A robot's forearm starts at the elbow drive and leaves it at a right angle. This bend joins the two. Origin: the drive's axis at the bend's open end; z runs into the bend. Sizes in mm.

- Drive side: a Ø139.9 spigot, 20 long, enters at z = 0. It has twelve radial M6 threads at z = 10.5, the first 15° from +x, and two 6 mm pins on Ø126 in its end face, on the x axis. The drive's housing next to it is Ø166, ends 1 mm short of z = 0 and has three zero marks; a dot on the bend at +x, beside the gap, shows the drive's zero.
- Forearm side: an aluminium tube, Ø112 with a 4 mm wall, along x at z = 102, starting at x = 150. It is to be joined for good.
- Three cables, up to 4 mm thick, pass inside and must not chafe.
- Peak torque about the drive's axis: 647 N m.
- Visible outer part, wiped clean of dust.
- 200 a year.

The bend has to shrink from the drive's size to the tube's within 150 mm and stay open inside. Welded from segments it would have seams inside and out; sand cast on one core in A356 the bend has no weld beads, and A356 welds to the tube.

The socket is Ø158 outside, which leaves a 9 mm wall round the Ø140 bore, enough for countersunk M6 heads. At peak torque each of the twelve screws carries 647 / (12 × 0.07) = 770 N. An 8 mm floor behind the bore takes the pins and squares the joint.

Round sections lead from there to Ø112, with 8 mm walls. Where the bend is Ø118, 647 N m gives about 9 MPa, so the wall follows from casting and stiffness, not strength.

At the tube end a Ø103.6 spigot, 8 mm long, centres the tube and backs the weld. The bore there is 91.6 mm, wide enough for the cables to bend freely. But nothing holds them off the walls, and there are two edges on which they can lie, and would chafe if these were square: the floor's inner edge at z = 28 and the bore's edge at the spigot's tip, x = 158. Both therefore have a 2 mm radius.

CAD program (CadQuery, mm):

```python
"""Forearm elbow."""

import math
import cadquery as cq

FORE_D = 112
FORE_WALL = 4
FORE_OFFSET = 102
ELBOW_REACH, ELBOW_WALL, WELD_SPIGOT = 150, 8, 8
ELBOW_ROWS = [(79, 24, -79, 24), (79.5, 30, -73, 64), (83, 37, -47, 108), (92, 42.5, 2, 142), (110, 45.5, 68, 156), (138, 46, 138, 158)]
LEAD_IN = 0.5
CABLE_EDGE = 2  # radius of the edges on which the cables can lie
DOT_D = 2.5
DOT_DEEP = 0.4
DOT_IN = 2.5

BRANCH_R = 83 - 4
SOCKET_D, SOCKET_DEPTH, SOCKET_RIM = 140, 20, 14
SOCKET_SCREWS, SOCKET_THREAD, SOCKET_DOWEL = 12, 6, 6
SOCKET_FLOOR = 8
CLEARANCE = 6.6

FORE_SPIGOT_D = FORE_D - 2 * FORE_WALL - 0.4
FORE_BORE = FORE_SPIGOT_D - 12
FLOOR_Z = SOCKET_DEPTH + SOCKET_FLOOR
TIP_X = ELBOW_REACH + WELD_SPIGOT


def rod(d, low, high):
    """A cylinder along the branch's axis."""
    return cq.Workplane("XY", origin=(0, 0, low)).circle(d / 2).extrude(high - low)


def fore_rod(d, low, high):
    """A cylinder along the forearm."""
    return cq.Workplane("YZ", origin=(low, 0, FORE_OFFSET)).circle(d / 2).extrude(high - low)


def elbow_sweep(insets):
    """The elbow's bend, lofted through round sections; each is drawn in by its inset."""
    sections = []
    for (x0, z0, x1, z1), inset in zip(ELBOW_ROWS, insets):
        inside, outside = cq.Vector(x0, 0, z0), cq.Vector(x1, 0, z1)
        across = (inside - outside).normalized()
        plane = cq.Plane((inside + outside) * 0.5, across, across.cross(cq.Vector(0, 1, 0)))
        sections.append(cq.Workplane(plane).circle((inside - outside).Length / 2 - inset).val())
    return cq.Workplane(obj=cq.Solid.makeLoft(sections))


def elbow_skin():
    return (
        elbow_sweep([0] * len(ELBOW_ROWS))
        .union(rod(2 * BRANCH_R, 0, ELBOW_ROWS[0][1]))
        .union(fore_rod(FORE_D, ELBOW_ROWS[-1][0], ELBOW_REACH))
    )


def elbow_room():
    below = cq.Workplane("XY", origin=(0, 0, FLOOR_Z)).rect(800, 800).extrude(-400)
    return (
        elbow_sweep([ELBOW_WALL] * (len(ELBOW_ROWS) - 1) + [(FORE_D - FORE_BORE) / 2])
        .cut(below)
        .union(rod(SOCKET_D - 2 * SOCKET_RIM, -12, FLOOR_Z + 2))
        .union(fore_rod(FORE_BORE, ELBOW_ROWS[-1][0], TIP_X + 12))
    )


def socket_screws():
    """The countersunk holes round the socket."""
    through = (2 * BRANCH_R - SOCKET_D) / 2 + 1
    r, sink_r = CLEARANCE / 2, (2.24 * SOCKET_THREAD + 0.4) / 2
    screw = (
        cq.Workplane("XZ")
        .polyline([(1, 0), (1, sink_r), (0, sink_r), (r - sink_r, r), (-through, r), (-through, 0)])
        .close()
        .revolve(360, (0, 0, 0), (1, 0, 0))
        .val()
    )
    return (
        cq.Workplane("XY", origin=(0, 0, SOCKET_DEPTH / 2 + 0.5))
        .polarArray(BRANCH_R, 180 / SOCKET_SCREWS, 360, SOCKET_SCREWS)
        .eachpoint(lambda loc: screw.moved(loc), True)
    )


def socket_dowels():
    x = (SOCKET_D - SOCKET_RIM) / 2
    return (
        cq.Workplane("XY", origin=(0, 0, SOCKET_DEPTH))
        .pushPoints([(x, 0), (-x, 0)])
        .circle(SOCKET_DOWEL / 2)
        .extrude(SOCKET_FLOOR)
    )


def dot():
    """The zero mark on the socket."""
    r = DOT_D / 2
    tip = DOT_DEEP + r / math.tan(math.radians(118 / 2))
    return (
        cq.Workplane("XZ", origin=(BRANCH_R, 0, DOT_IN))
        .polyline([(0, 0), (0, r), (-DOT_DEEP, r), (-tip, 0)])
        .close()
        .revolve(360, (0, 0, 0), (1, 0, 0))
    )


def is_cable_edge(edge):
    at, r = edge.Center(), edge.radius()
    on_floor = abs(at.z - FLOOR_Z) < 0.01 and abs(r - (SOCKET_D / 2 - SOCKET_RIM)) < 0.01
    on_tip = abs(at.x - TIP_X) < 0.01 and abs(r - FORE_BORE / 2) < 0.01
    return on_floor or on_tip


def make_forearm_elbow():
    # The socket, with a lead-in at the mouth
    socket_r = SOCKET_D / 2
    socket = (
        cq.Workplane("XZ")
        .polyline([(0, 0), (socket_r + LEAD_IN, 0), (socket_r, LEAD_IN), (socket_r, SOCKET_DEPTH), (0, SOCKET_DEPTH)])
        .close()
        .revolve(360, (0, 0, 0), (0, 1, 0))
    )
    part = (
        elbow_skin()
        .union(fore_rod(FORE_SPIGOT_D, ELBOW_REACH, TIP_X))
        .cut(elbow_room())
        .cut(socket)
    )
    # The inner edges of the floor and of the spigot's tip
    part = part.edges("%CIRCLE").filter(is_cable_edge).fillet(CABLE_EDGE)
    return part.cut(socket_screws()).cut(socket_dowels()).cut(dot())


result = make_forearm_elbow()
```
